Background: in a small mapping drone, one shelf carries the computer on top and the power board underneath. Origin at the aircraft's centre, y toward the nose.

Requirements:
- Stand on four posts at (±35, ±50); M3 studs from the posts above pass through.
- Carry a 60 x 96 mm computer, about 120 g, on M3 screws from below at (±25, ±36). Its board is 4 mm above the shelf.
- Hang a power board below on M2.5 screws at (±26, −50) and (±11, −23), driven from underneath after the computer is on.
- Leave a straight way for a 6 mm driver at (±39.4, ±34.7).
- Leave room for a camera 24 mm wide over its bracket, which reaches the shelf's underside from y = 51 forward.
- Keep within 14 mm of the posts' axes at the corners, because propellers turn beyond.
- 100 a year.

The computer hides the upper ends of two of the power board's screws and partly overhangs the nuts of the other two, so the nuts have to be captive. Clinch nuts pressed in from above stand 1.5 mm proud, well under the computer's 4 mm gap. They need a sheet that flows round them, which is why it is 6061-T6. It is milled at 2 mm, enough for two light boards.

The outline is 80 x 110 mm with 5 mm corner radii centred on the posts, so the corners end 5 mm from the posts' axes. The sides are hollowed 9 mm, and 6 mm round notches at the four driver positions open into them. The front edge has a bay 34 mm wide and 9 mm deep that clears the camera. Two windows, 38 x 44 and 32 x 18 mm, take out weight between the fixings.

Nut holes are 4.2 mm and sharp; the 3.2 mm screw holes are chamfered.

The model, in build123d:

```python
"""Computer deck. Of an alloy that is soft enough to flow into the board's clinch nuts."""

import math
from build123d import *

CORNERS = [(-1, -1), (1, -1), (1, 1), (-1, 1)]  # rear left, rear right, front right, front left
M3_CLOSE = 3.2
PRESS_NUT_HOLE = 4.2
HOLE_LEAD_IN = 0.3
DRIVER_ROOM = 6
ROTOR_X = 125
ROTOR_Y = 110  # half the fore-and-aft spacing
ARM_ANGLE = math.degrees(math.atan2(ROTOR_Y, ROTOR_X))
ARM_ANGLES = [180 + ARM_ANGLE, -ARM_ANGLE, ARM_ANGLE, 180 - ARM_ANGLE]
DECK_T = 2
STAND_SCREW = 52.5
POST_X, POST_Y = 35, 50
DECK_W, DECK_L, DECK_R = 80, 110, 5
WINDOW_R = 4
BLEND_R = 6
POWER_Y = -38
POWER_HOLES = [(-26, -12), (26, -12), (-11, 15), (11, 15)]
CARRIER_HOLES = (50, 72)


def polar(radius, angle):
    return radius * math.cos(math.radians(angle)), radius * math.sin(math.radians(angle))


def on_arms(*stations):
    return [polar(station, angle) for angle in ARM_ANGLES for station in stations]


def square(width, length, y=0):
    return [(sx * width / 2, y + sy * length / 2) for sx, sy in CORNERS]


POSTS = square(2 * POST_X, 2 * POST_Y)
POWER_SCREWS = [(-x, POWER_Y + y) for x, y in POWER_HOLES]


def led_in_hole(d, thickness):
    """A through hole from z = 0 up, chamfered at both mouths. Holes for press nuts stay sharp."""
    bore, mouth = d / 2, d / 2 + HOLE_LEAD_IN
    with BuildPart() as hole:
        with BuildSketch(Plane.XZ):
            Polygon((0, 0), (mouth, 0), (bore, HOLE_LEAD_IN), (bore, thickness - HOLE_LEAD_IN), (mouth, thickness), (0, thickness), align=None)
        revolve(axis=Axis.Z)
    return hole.part


def waisted(width, length, corner, side_waist, end_waist):
    """A plate's outline with hollow sides and ends; a waist is (chord, depth)."""
    with BuildSketch() as outline:
        RectangleRounded(width, length, corner)
        for waist, edge, start in ((side_waist, width / 2, 0), (end_waist, length / 2, 90)):
            if waist:
                chord, depth = waist
                radius = chord ** 2 / (8 * depth) + depth / 2
                with PolarLocations(edge - depth + radius, 2, start):
                    Circle(radius, mode=Mode.SUBTRACT)
                along = (lambda v: (v.Y, v.X)) if start == 0 else (lambda v: (v.X, v.Y))
                fillet([v for v in outline.vertices() if abs(abs(along(v)[0]) - chord / 2) < 0.01 and abs(abs(along(v)[1]) - edge) < 0.01], BLEND_R)
    return outline.sketch


def deck_outline(side_waist, end_waist):
    """Notched over the stand's screws, so that a straight driver reaches them from above."""
    plain, screws = waisted(DECK_W, DECK_L, DECK_R, side_waist, end_waist), on_arms(STAND_SCREW)
    with BuildSketch() as outline:
        add(plain)
        with Locations(*screws):
            Circle(DRIVER_ROOM / 2, mode=Mode.SUBTRACT)
        fillet([v for v in outline.vertices() if min(math.dist((v.X, v.Y), screw) for screw in screws) < DRIVER_ROOM / 2 + 0.01 and abs(v.X) > screws[2][0] - DRIVER_ROOM / 2 + 0.01], 1)
    return outline.sketch


outline, hole = deck_outline((80, 9), None), led_in_hole(M3_CLOSE, DECK_T)
with BuildPart() as deck:
    extrude(outline, amount=DECK_T)
    with BuildSketch():
        with Locations((0, 6)):
            RectangleRounded(38, 44, WINDOW_R)
        with Locations((0, -39)):
            RectangleRounded(32, 18, WINDOW_R)
        with Locations((0, DECK_L / 2)):  # room for the camera
            RectangleRounded(34, 18, WINDOW_R)
    extrude(amount=DECK_T, mode=Mode.SUBTRACT)
    fillet(deck.edges().filter_by(Axis.Z).group_by(Axis.Y)[-1].sort_by(Axis.X)[1:3], WINDOW_R)
    with Locations(*POSTS, *square(*CARRIER_HOLES)):
        add(hole, mode=Mode.SUBTRACT)
    with Locations(*POWER_SCREWS):
        Hole(PRESS_NUT_HOLE / 2)

result = deck.part
```
